A toggle latch holds down the rear corner of a drone's hatch, and on the right flank it needs a flat seat on a curved skin of 1 mm plastic. The latch's base is 62 × 11 mm and stands upright, its top end 3 mm above a reference point on the flank at z 558. Two 2.9 mm tapping screws hold it, 46 and 54 mm below that point. The seat must be parallel to the skin at the reference point and 3 mm outside it, in line with the catch above. The flank leans in by about 5° there and is upright near z 529. The hatch's edge is at z 569. Air suction pulls with about 60 N in fast flight, and the latch is worked daily in all weather. One per aircraft, 40 a year.

One face must be flat and the other must follow the fuselage, in a small piece needed 40 times a year. Sintered nylon does both without a tool, and takes tapping screws well.

The pad is 64 × 22 mm with 3 mm corners, a little larger than the latch's base all round. It ends 4 mm above the reference point, clear of the hatch. Because the flank curves away from the flat seat, the pad grows from about 3 mm at the top to about 8 mm at its lower end. The screws sit near that end, where their threads find the most nylon. Their pilot holes are 2.4 mm.

The back is shaped to the skin with 0.08 mm for glue. Over some 1,400 mm², 60 N is only 0.04 MPa, so the thin skin isn't loaded at a point. The pad is painted like the fuselage.

The part in FreeCAD (millimetres):

```python
"""Right latch pad. The origin lies on the flat seat, 3 mm outside the reference point on the flank; x points down the flank, y forward and z outward.
It is built as the left pad, with x upward, and mirrored at the end."""

import math
import FreeCAD as App
import Part
from FreeCAD import Vector

BOND = 0.08  # glue line between a skin and what it is bonded to
DRAFT = 1.5
HULL = [(0, 0, 484, 484, 2.1), (20, 46, 440, 520, 2.2), (70, 88, 405, 552, 2.3), (160, 131, 381, 588, 2.4), (300, 169, 364, 631, 2.5),
        (500, 194, 355, 676, 2.5), (800, 202, 352, 705, 2.5), (1100, 202, 353, 704, 2.5), (1400, 195, 356, 687, 2.5), (1700, 176, 362, 660, 2.5),
        (2000, 149, 372, 632, 2.5), (2300, 122, 383, 607, 2.5), (2580, 100, 392, 590, 2.5)]


def sin(degrees):
    return math.sin(math.radians(degrees))


def cos(degrees):
    return math.cos(math.radians(degrees))


def tan(degrees):
    return math.tan(math.radians(degrees))


def between(rows, x, scale):
    """The row at x, on curves that pass through the given rows and never overshoot them."""
    knots = [scale(r[0]) for r in rows]
    k = max(n for n in range(len(rows) - 1) if n == 0 or knots[n] <= scale(x))
    step = knots[k + 1] - knots[k]
    t = (scale(x) - knots[k]) / step

    def slope(j, i):
        sides = [(knots[n + 1] - knots[n], (rows[n + 1][i] - rows[n][i]) / (knots[n + 1] - knots[n])) for n in (j - 1, j) if 0 <= n < len(rows) - 1]
        (g, p), (h, q) = sides[0], sides[-1]
        return 3 * (g + h) / ((2 * h + g) / p + (h + 2 * g) / q) if p * q > 0 else 0

    return [(1 + 2 * t) * (1 - t) ** 2 * rows[k][i] + t * t * (3 - 2 * t) * rows[k + 1][i] + step * t * (1 - t) * ((1 - t) * slope(k, i) - t * slope(k + 1, i))
            for i in range(1, len(rows[0]))]


def hull_point(y, angle, depth=0.0):
    """A point of the fuselage at y, from the belly (-90) over the left flank to the spine (90), and depth under the skin."""
    def outside(y, angle):
        half, low, high, n = between(HULL, y, math.sqrt)
        c, s = cos(angle), sin(angle)
        r = (abs(c) ** n + abs(s) ** n) ** (-1 / n)
        return Vector(half * r * c, y, (low + high) / 2 + ((high - low) / 2 - half * r * abs(c) * tan(DRAFT)) * r * s)

    point = outside(y, angle)
    if not depth:
        return point
    round_it = outside(y, angle + 0.1) - outside(y, angle - 0.1)
    out = Vector(round_it.z, 0, -round_it.x).normalize()
    return point - out * (depth * math.hypot(1, (outside(y + 0.05, angle) - point).dot(out) / 0.05))


def hull(wall, y0, y1):
    """The fuselage from y0 to y1, wall under its outside."""
    first, last = math.sqrt(y0), math.sqrt(y1)
    count = 8
    wires = []
    for k in sorted([*range(count + 1), *(count - end for end in (0.2, 0.5, 1.5)), 0.2, 0.5, 1.5]):  # closer toward a cut end
        y = (first + (last - first) * k / count) ** 2
        ring = Part.BSplineCurve()
        ring.interpolate(Points=[hull_point(y, a, wall) for a in range(-90, 270, 10)], PeriodicFlag=True,
                         Parameters=[float(n) for n in range(37)])
        wires.append(Part.Wire([ring.toShape()]))
    return Part.makeLoft(wires, True, False)


def run_out(height, inside, outside):
    """Where a height falls to nothing, between two places."""
    for _ in range(22):
        middle = (inside + outside) / 2
        inside, outside = (middle, outside) if height(middle) > 0 else (inside, middle)
    return inside


LATCH_Y, LATCH_Z, LATCH_PAD = 984, 558, 3
LATCH_SCREWS = ((-46, 0), (-54, 0))


def on_hull(y, z):
    """A place on the left of the fuselage, with z outward and x upward."""
    def flank(y, z):
        return Vector(hull_point(y, run_out(lambda a: z - hull_point(y, a).z, -90, 90)).x, y, z)

    at = flank(y, z)
    upward = flank(y, z + 0.5) - at
    outward = (flank(y + 0.5, z) - at).cross(upward)
    return App.Placement(at, App.Rotation(upward, outward.cross(upward), outward, "ZXY"))


LATCH = on_hull(LATCH_Y, LATCH_Z) * App.Placement(Vector(0, 0, LATCH_PAD), App.Rotation())
PILOT = 2.4  # for the 2.9 tapping screws


def latch_pad(x0, x1, screws):
    """A flat seat on the flank."""
    pad = Part.makeBox(x1 - x0, 22, 14, Vector(x0, -11, -14))
    pad = pad.makeFillet(3, [e for e in pad.Edges if e.BoundBox.ZLength > 13])
    for x, y in screws:
        pad = pad.cut(Part.makeCylinder(PILOT / 2, 16, Vector(x, y, -15)))
    fuselage = hull(-BOND, LATCH_Y - 60, LATCH_Y + 60)
    fuselage.Placement = LATCH.inverse()
    return pad.cut(fuselage)


result = latch_pad(-60, 4, LATCH_SCREWS).mirror(Vector(0, 0, 0), Vector(1, 0, 0))
Part.show(result)
```
